- Guides the thin upper end of a sliding rod, and takes both ends of its 35 mm stroke.
- Datum: the housing's top face. Its seat is 22 H7, open for 18 mm or more below the datum.
- Rod: 13.88 mm before hard anodising, which adds 0.025 mm. Lower down it grows to 16 mm through a cone at 30 degrees to its axis. With the rod fully up, the cone's large end is 14 mm below the datum.
- Spring round the rod: 19.4 mm outside, 16.4 mm inside. Its upper end bears 14 mm below the datum and must stay centred.
- A 24 mm rubber buffer comes down on this part, 5 mm above the datum, with 50 N.
- Side load 42 N. A stroke every ten seconds.
- No regular greasing.
- 60 a year.

A small turned part that a hard rod slides in without regular grease suits free-cutting brass, C360.

The 50 N on the buffer pushes downward, so a flange 27 mm across and 5 mm thick rests on the housing and carries it. The body is 22.08 mm, 0.08 mm over its seat, and 18 mm long. That press holds it against the spring and the rod's stop from below.

The bore is 14 mm, with 0.12 mm of play for the rod as turned. Hard anodising takes up 0.025 mm of it and pressing in up to 0.04 mm, which leaves about 0.055 mm or more. About 17 mm of bore guides the rod.

The lower end has a recess 20 mm wide and 4 mm deep. Its floor is the spring's seat and its wall centres the coils, with about 1 mm of metal left round it. Inside the floor a cone matches the rod's, so the stroke ends on a full face instead of an edge. Seat, bore, recess and cone are cut in one chucking, which keeps them on one axis.

The model, in build123d:

```python
"""Upper bush."""

from math import radians, tan
from build123d import *

LEAD = 0.5  # usual lead-in chamfer of a seat; this part's recess has BREAK instead
BREAK = 0.3  # lead-in chamfer of the bore, the recess and the body's end
PRESS = 0.08  # interference of the body, h8 in its H7 seat; it alone holds the bush against upward forces: the spring, the rod's drag and its stop
CHAMBER_D = 22
TOP_BUSH_L = 18
RECESS_D, RECESS_L = 20, 4  # in the upper bush; centres the spring's end
COLLAR_D, COLLAR_H, COLLAR_R = 27, 5, 1.5  # the upper bush's flange
STEP_D, STEM_D = 16, 14  # the rod inside the spring and in the upper bush
STEP_ANGLE = 30  # the cone between them leads the coils on, and ends the stroke in a like cone of the upper bush
UP = (Align.CENTER, Align.CENTER, Align.MIN)
DOWN = (Align.CENTER, Align.CENTER, Align.MAX)


def step_l(d):
    """Length of the stop cone, from the rod's step down to that diameter."""
    return (STEP_D - d) / 2 / tan(radians(STEP_ANGLE))


def revolved(*outline):
    """A solid of revolution about Z from (radius, z) corners; a third number rounds its corner."""
    with BuildPart() as solid:
        with BuildSketch(Plane.XZ) as section:
            Polygon(*[corner[:2] for corner in outline], align=None)
            for r, z, radius in (corner for corner in outline if len(corner) == 3):
                fillet(section.vertices().sort_by_distance((r, z, 0))[0], radius)
        revolve(axis=Axis.Z)
    return solid.part


def seat(d, depth, lead=LEAD):
    """A flat-bottomed bore with a lead-in."""
    return revolved((0, 0), (d / 2 + lead, 0), (d / 2, -lead), (d / 2, -depth), (0, -depth))


def facing(origin, normal):
    return Locations(Plane(origin, x_dir=(0, 1, 0) if normal[0] else (1, 0, 0), z_dir=normal))


def rims(part, d, axis):
    """The circular edges of that diameter round an axis."""
    return part.edges().filter_by(GeomType.CIRCLE).filter_by(lambda e: abs(2 * e.radius - d) < 1e-3 and abs(e.normal().dot(axis.direction)) > 0.99)


with BuildPart() as bush:
    Cylinder(COLLAR_D / 2, COLLAR_H, align=UP)
    fillet(bush.edges().sort_by(Axis.Z)[-1], COLLAR_R)
    Cylinder((CHAMBER_D + PRESS) / 2, TOP_BUSH_L, align=DOWN)
    chamfer(bush.edges().sort_by(Axis.Z)[0], BREAK)
    Hole(STEM_D / 2)
    chamfer(rims(bush, STEM_D, Axis.Z).sort_by(Axis.Z)[-1], BREAK)
    with facing((0, 0, -TOP_BUSH_L), (0, 0, -1)):
        add(seat(RECESS_D, RECESS_L, BREAK), mode=Mode.SUBTRACT)
    with Locations((0, 0, RECESS_L - TOP_BUSH_L)):
        Cone(STEP_D / 2, STEM_D / 2, step_l(STEM_D), align=UP, mode=Mode.SUBTRACT)

result = bush.part
```
